Turned by a key, this piece blocks or frees a sliding catch in a server cover. Seen from the front, with the lock's axis as datum and the lock shut, the catch's flat end stands 12.5 mm to the right and may push left with 100 N, yet must move less than 0.5 mm and must not turn the lock; after a quarter turn clockwise it must be free to travel 4 mm and then be stopped. The lock's tail is 5 mm in diameter and 1.7 mm long, with flats 4 mm apart, above and below when shut, and takes an M2.5 screw with an 8 mm washer; a fixed plate lies 2.25 mm behind the tail's shoulder, starting 5 mm to the right of the axis, and the yearly need is 20,000.

Two faces do the two jobs. The nose is an arc of 12.25 mm radius about the lock's axis, so the catch's push runs through the axis and has no lever to turn it. It stands 0.25 mm off the catch. The upper flank is 8.5 mm from the axis: after the quarter turn it faces the catch and stops it after 4 mm.

I use DC01 steel, 1.9 mm thick. That is 0.2 mm more than the tail's length, so the screw clamps the cam and not the tail's end, and it still clears the plate behind. The hole follows the tail with 0.1 mm on diameter and flats. At least 2.9 mm of metal surrounds it, one and a half thicknesses, so it can be punched in the same stroke as the outline.

The corners have 2 mm radii. Tumbling removes the burrs, and zinc plating protects the cut edges.

The model, in CadQuery:

```python
"""Lock cam. Locked, its nose blocks the slider: an arc about the lock's axis, so a push can't turn it. Unlocked, its flank ends the stroke"""

import math

import cadquery as cq

STROKE = 4
TAIL_X = 188.5
LOCK_X = 176
LOCK_FIT = 0.1
STEM_D = 5
STEM_FLATS = 4
CAM_T, CAM_W, CAM_R, CAM_GAP = 1.9, 11, 2, 0.25
CAM_REACH, CAM_FLANK = TAIL_X - LOCK_X - CAM_GAP, TAIL_X - LOCK_X - STROKE


def flatted(d, flats):
    r, y = d / 2, flats / 2
    x = math.sqrt(r**2 - y**2)
    return (
        cq.Workplane("XY")
        .moveTo(-x, -y)
        .lineTo(x, -y)
        .threePointArc((r, 0), (x, y))
        .lineTo(-x, y)
        .threePointArc((-r, 0), (-x, -y))
        .close()
    )


hole = flatted(STEM_D + LOCK_FIT, STEM_FLATS + LOCK_FIT).extrude(CAM_T)
cam = (
    cq.Workplane("XY")
    .moveTo(-CAM_W / 2, -CAM_W / 2)
    .lineTo(math.sqrt(CAM_REACH**2 - (CAM_W / 2) ** 2), -CAM_W / 2)
    .threePointArc((CAM_REACH, 0), (math.sqrt(CAM_REACH**2 - CAM_FLANK**2), CAM_FLANK))
    .lineTo(-CAM_W / 2, CAM_FLANK)
    .close()
    .extrude(CAM_T)
    .edges("|Z")
    .fillet(CAM_R)
    .cut(hole)
)

result = cam
```
